Between a micro servo's double horn and a throwing arm goes this one adapter, which must let the arm come off so that the horn can be set again. Measured from the servo's axis, the horn has a hub 7.2 mm in diameter and two opposite arms, 1.5 mm thick, that taper to round tips 4 mm wide at 16 mm. Each arm has a 1.8 mm hole at 12 mm, through which a 1.7 x 5 mm self-tapping screw comes from the servo's side. The throwing arm is a flat strip 10 mm wide, parallel to the horn's arms, with a round tail that ends 25 mm from the axis. The servo stalls at 0.18 N m and swings the arm through 90 degrees.

One small block with a shaped pocket is quickest to print. PETG is tough enough for self-tapping screws. It prints solid, on the flat face that is glued to the arm.

The outline is 10 mm wide with round ends, flush with the arm's edges and tail. It runs from 25 mm on the tail side to 19 mm on the other, just past the horn's tip.

A pocket 1.2 mm deep follows the horn with 0.1 mm of play. It centres the arm on the axis and sets its angle, so the screws don't have to. The horn stands 0.3 mm proud and is clamped firmly. Beside the hub a rim of 1.3 mm is left.

Under the pocket are 4 mm of material. The screws reach 5 − 1.5 = 3.5 mm into it and stop short of the arm. Their 1.4 mm pilot holes are drilled to size after printing. If the screws alone took the stall torque, each would carry 0.18/0.024 = 7.5 N.

The model, in FreeCAD:

```python
"""Horn seat. Glued to the back of the arm, flush with its tail and edges; the pocket centres and clocks the horn."""

import FreeCAD as App
import Part
from FreeCAD import Vector

STICK_W = 10
ARM_TAIL = 25
HORN_REACH = 16
HORN_HUB_D = 7.2
HORN_FIXING = 12
ARM_SCREW_PILOT = 1.4
SEAT_REACH, SEAT_T, SEAT_RIM, SEAT_PLAY = 19, 4, 1.2, 0.1  # the horn's seat on the back of the arm


def horn(z, height, play=0):
    """The horn's two arms, along y."""
    root, tip = HORN_HUB_D / 2 - 0.3 + play, 2 + play
    y = HORN_REACH - 2
    outline = Part.Wire([
        Part.makePolygon([Vector(tip, -y, z), Vector(root, 0, z), Vector(tip, y, z)]),
        Part.Arc(Vector(tip, y, z), Vector(0, y + tip, z), Vector(-tip, y, z)).toShape(),
        Part.makePolygon([Vector(-tip, y, z), Vector(-root, 0, z), Vector(-tip, -y, z)]),
        Part.Arc(Vector(-tip, -y, z), Vector(0, -y - tip, z), Vector(tip, -y, z)).toShape(),
    ])
    arms = Part.Face(outline).extrude(Vector(0, 0, height))
    hub = Part.makeCylinder(HORN_HUB_D / 2 + play, height, Vector(0, 0, z))
    return arms.fuse(hub).removeSplitter()


r = STICK_W / 2
top, bottom = ARM_TAIL - r, r - SEAT_REACH
slot = Part.Wire([
    Part.LineSegment(Vector(r, bottom, 0), Vector(r, top, 0)).toShape(),
    Part.Arc(Vector(r, top, 0), Vector(0, ARM_TAIL, 0), Vector(-r, top, 0)).toShape(),
    Part.LineSegment(Vector(-r, top, 0), Vector(-r, bottom, 0)).toShape(),
    Part.Arc(Vector(-r, bottom, 0), Vector(0, -SEAT_REACH, 0), Vector(r, bottom, 0)).toShape(),
])
seat = Part.Face(slot).extrude(Vector(0, 0, SEAT_T + SEAT_RIM))
seat = seat.cut(horn(SEAT_T, SEAT_RIM, SEAT_PLAY))  # micro servo's double horn
for y in (-HORN_FIXING, HORN_FIXING):
    seat = seat.cut(Part.makeCylinder(ARM_SCREW_PILOT / 2, SEAT_T + SEAT_RIM, Vector(0, y, 0)))

result = seat.removeSplitter()
Part.show(result)
```
